We need a roof over the tray motors at each end of a rotating arm. It keeps falling paint off them and lifts off for service.

Datum: middle of the head beam's top face. The beam is 1,200 x 140 mm.

- Two bearing necks, 46 mm in diameter, at 525 mm left and right. Below each is a 64 mm shoulder, 73.5 mm up, that can carry the cover.
- Rotating hubs start 92 mm up and widen to 86 mm. Each carries a tray holder, and draws off upward once its set screw is loosened.
- Motors and reducers hang down to 75 mm below datum, the motors' cable plugs to 95 mm.
- Outer side: three 16 mm square studs, tapped M5, at -420, 0 and 420 mm, 40 mm below datum, ending 88.5 mm from the centre line.
- Inner side: a 100 mm wide arm tube enters, from datum to 100 mm below. Another cover begins 91.5 mm from the centre line.

Flat end plates are made separately and welded on. Make 120 a year.

Paint must run off and wipe off, so the cover is 1.5 mm 304 stainless, laser-cut and folded four times into a hood with an open bottom. Sloped shoulders join the 120 mm roof to sides 180 mm apart and shed drips.

It is 195 mm high. The roof rests on the two bearing shoulders, 17 mm below the hubs, and the sides reach 120 mm below the beam's top, 25 mm past the motors' plugs. At 1,266 mm long it stands 33 mm beyond the beam at each end.

The roof has two 47 mm holes, 0.5 mm clear of the necks all round. A notch 116 mm wide in the inner side lets the hood drop over the arm tube, with 8 mm each side and 4 mm above. The hubs don't pass the roof's holes, so both come off, with their tray holders, before the hood is lifted. The three screw holes are 6.6 mm for M5, because the studs are welded and will not sit exactly in place.

CAD program (build123d, mm):

```python
"""Head cover.

x runs along the head beam, and +y is the outer side. z = 0 is the open lower edge, 120 below the brief's datum.
ARM_TOP, COVER_Z and STUD_Z are heights above the floor.
"""

import math
from build123d import *

FRONT = (0, -1, 0)
UP = (0, 0, 1)
DOWN = (0, 0, -1)
SIDES = (-1, 1)
WIDE_CLEAR = 6.6  # for M5, where sheet is screwed to a weldment
TUBE = 100
ARM_TOP = 730
SPINDLE_X = 525
COVER_T, COVER_Z = 1.5, 610
HEAD_COVER_L, HEAD_COVER = 1266, (180, 120, 157, 195)  # width, width on top, shoulder, height
STUD_X, STUD_Z = (-420, 0, 420), 690  # screws in the head covers' outer sides
HOUSING_NECK = 46


def facing(point, way, x_dir=None):
    """The place at a point whose z looks that way."""
    return Plane(origin=point, x_dir=x_dir, z_dir=way).location


def about(size, middle=0):
    return middle - size / 2, middle + size / 2


def block(x, y, z, mode=Mode.ADD):
    """A box between two x, two y and two z."""
    with Locations((sum(x) / 2, sum(y) / 2, sum(z) / 2)):
        Box(abs(x[1] - x[0]), abs(y[1] - y[0]), abs(z[1] - z[0]), mode=mode)


def boss(d, length, points, way=UP, mode=Mode.ADD):
    with Locations(*[facing(p, way) for p in points]):
        Cylinder(d / 2, length, align=(Align.CENTER, Align.CENTER, Align.MIN), mode=mode)


def drill(d, depth, points, way=DOWN):
    boss(d, depth, points, way, Mode.SUBTRACT)


def bend_radius(t):
    return t if t < 3 else 1.5 * t


def folded(plane, path, t, span):
    """Sheet whose middle follows a path in the plane, between two distances from that plane."""
    points = [Vector(p) for p in path]
    ways = [(b - a).normalized() for a, b in zip(points, points[1:])]
    normals = [Vector(-w.Y, w.X) for w in ways]
    mitres = [normals[0], *[(a + b) / (1 + a.dot(b)) for a, b in zip(normals, normals[1:])], normals[-1]]
    faces = {s: [p + m * s * t / 2 for p, m in zip(points, mitres)] for s in SIDES}
    with BuildSketch(plane.offset(span[0])) as section:
        Polygon(*faces[-1], *faces[1][::-1], align=None)
        for k in range(1, len(path) - 1):
            for s in SIDES:
                inside = ways[k - 1].cross(ways[k]).Z * s > 0
                fillet(section.vertices().sort_by_distance(faces[s][k])[0], bend_radius(t) + (0 if inside else t))
    extrude(section.sketch, span[1] - span[0], dir=plane.z_dir)


def cover_path(size, inset=COVER_T / 2):
    """A cover's section with its sloped shoulders, so far inside its outer face."""
    w, top, shoulder, h = size
    slope = math.atan2(h - shoulder, (w - top) / 2)
    half = [(w / 2 - inset, 0), (w / 2 - inset, shoulder - inset * math.tan(math.pi / 4 - slope / 2)), (top / 2 - inset * math.tan(slope / 2), h - inset)]
    return half + [(-y, z) for y, z in half[::-1]]


with BuildPart() as cover:
    folded(Plane.YZ, cover_path(HEAD_COVER), COVER_T, about(HEAD_COVER_L))
    block(about(TUBE + 16), (-HEAD_COVER[0], 0), (0, ARM_TOP - COVER_Z + 4), Mode.SUBTRACT)
    drill(HOUSING_NECK + 1, COVER_T, [(s * SPINDLE_X, 0, HEAD_COVER[3]) for s in SIDES])
    drill(WIDE_CLEAR, COVER_T, [(x, HEAD_COVER[0] / 2, STUD_Z - COVER_Z) for x in STUD_X], FRONT)

result = cover.part
```
